- Joins a landing leg's strut to the two frame plates of a drone. The leg must come off for repair.
- Datum: where the strut's axis meets the lower plate's underside; x outward, z up. The strut leans outward by 18° on its way down.
- Lower plate: 2 mm thick, with an opening 30.5 mm in x and 24.4 mm in y, centred on x = −0.3, y = 0.
- Upper plate: underside at z = 53, M4 holes at x = −22.2 and −8.2, y = ±6.
- Strut: 16 mm tube. Its end is 29 mm from the datum along the axis; a 3.2 mm cross hole, in the plane of the lean, is at 48 mm.
- Hull opening round the strut's axis: 28.6 x 32.6 mm.
- Load: 250 N upward at the skid, 84 mm outside the datum. The skid must stay in line.
- Outdoors; 30 a year.

A leaning bore between two level plates would need several angled set-ups on a mill. Printed in PA12 powder, the angle costs nothing.

The leg's moment is 250 x 84 mm = 21 N m. I don't ask one 2 mm plate to take that. The body's shoulders bear under the lower plate, and a 28 x 24 mm neck runs on through it to the upper one. The plates then hold the leg as a couple of about 400 N, 53 mm apart. The neck's bending stress is some 7 MPa, low for PA12. Four M4 inserts in its top take the bolts.

The bore is 16.2 mm wide and takes 40 mm of strut, with a small lead-in. A 1.5 mm slit at one side, with ears and an M3 screw, pinches the tube so that it can't rattle. A second M3 screw crosses the tube and keeps the skid in line. Both run into inserts, so the leg comes off with two screws.

CAD program (CadQuery, mm):

```python
"""Right leg socket. Its shoulders bear under the lower plate, and its neck runs through that to the upper one: the two plates take the leg's moment as a couple.
Its origin is where the strut's axis meets the lower plate."""

import math
import cadquery as cq

ARM_Z = 300
ARM_H = 45
PLATE_T = 2
SADDLE_FLOOR = 3
LOWER_TOP = ARM_Z - ARM_H / 2 - SADDLE_FLOOR
LOWER_Z = LOWER_TOP - PLATE_T
UPPER_Z = ARM_Z + ARM_H / 2 + SADDLE_FLOOR
M3_CLEAR = 3.4
SKID_X, LEG_ANGLE = 184, 18
TIP_D = 28
STRUT_D = 16
STRUT_END = 243
SOCKET_W, SOCKET_L, SOCKET_START = 28, 32, 203
NECK_L, LEG_SCREWS, PINCH_Y, PINCH_Z, PINCH_W = 24, [(-5, -6), (-5, 6), (9, -6), (9, 6)], 20, 209, 12
STRUT_BOLTS, SOCKET_SEAT, SOCKET_PLAY = (27, 224), 11, 0.2
LEG_LEAN = math.tan(math.radians(LEG_ANGLE))
LEG_TOP_X, NECK_TOP_X = [SKID_X - (z - TIP_D / 2) * LEG_LEAN for z in (LOWER_Z, UPPER_Z)]

lean = math.radians(LEG_ANGLE)
leg = cq.Plane(
    origin=(SKID_X - LEG_TOP_X, 0, TIP_D / 2 - LOWER_Z),
    xDir=(math.cos(lean), 0, math.sin(lean)),
    normal=(-math.sin(lean), 0, math.cos(lean)),
)
top = UPPER_Z - LOWER_Z
start = cq.Workplane(leg).workplane(offset=SOCKET_START).plane


def block(length, end):
    """A length of the leg's section, cut off level at the height end."""
    section = cq.Sketch().rect(SOCKET_W, length).vertices().chamfer(1)
    below = cq.Workplane("XY", origin=(0, 0, end)).rect(300, 300).extrude(-300)
    return cq.Workplane(start).placeSketch(section).extrude(150).intersect(below)


def cross_bore(y, z, d, x0, x1):
    """A bore across the leg, from x0 to x1 in the leg's frame."""
    plane = cq.Plane(origin=leg.toWorldCoords((x0, y, z)), xDir=leg.yDir, normal=leg.xDir)
    return cq.Workplane(plane).circle(d / 2).extrude(x1 - x0)


socket = block(SOCKET_L, 0).union(block(NECK_L, top))
socket = socket.cut(
    cq.Workplane(start).circle((STRUT_D + SOCKET_PLAY) / 2).extrude(STRUT_END - SOCKET_START)
).cut(
    cq.Workplane(obj=cq.Solid.makeCone(STRUT_D / 2 + 0.8, STRUT_D / 2, 0.8, start.origin, start.zDir))
)

# Pinch ears and slit at the back
socket = socket.union(
    cq.Workplane(start).center(0, PINCH_Y).rect(PINCH_W, 10).extrude(2 * (PINCH_Z - SOCKET_START))
).cut(
    cq.Workplane(start).center(0, SOCKET_L / 2).rect(1.5, SOCKET_L).extrude(30)
)
socket = socket.cut(cross_bore(PINCH_Y, PINCH_Z, M3_CLEAR, 0, PINCH_W / 2))
socket = socket.cut(cross_bore(PINCH_Y, PINCH_Z, 4, -PINCH_W / 2, 0))

# the cross screw that keeps the skid in line
socket = socket.cut(cross_bore(0, STRUT_BOLTS[1], M3_CLEAR, 0, SOCKET_W))
socket = socket.cut(cross_bore(0, STRUT_BOLTS[1], 6.5, SOCKET_SEAT, SOCKET_W))
socket = socket.cut(cross_bore(0, STRUT_BOLTS[1], 4, -SOCKET_W, 0))

socket = socket.cut(
    cq.Workplane("XY", origin=(NECK_TOP_X - LEG_TOP_X, 0, top))
    .pushPoints(LEG_SCREWS)
    .circle(5 / 2)
    .extrude(-10)
)

result = socket
```
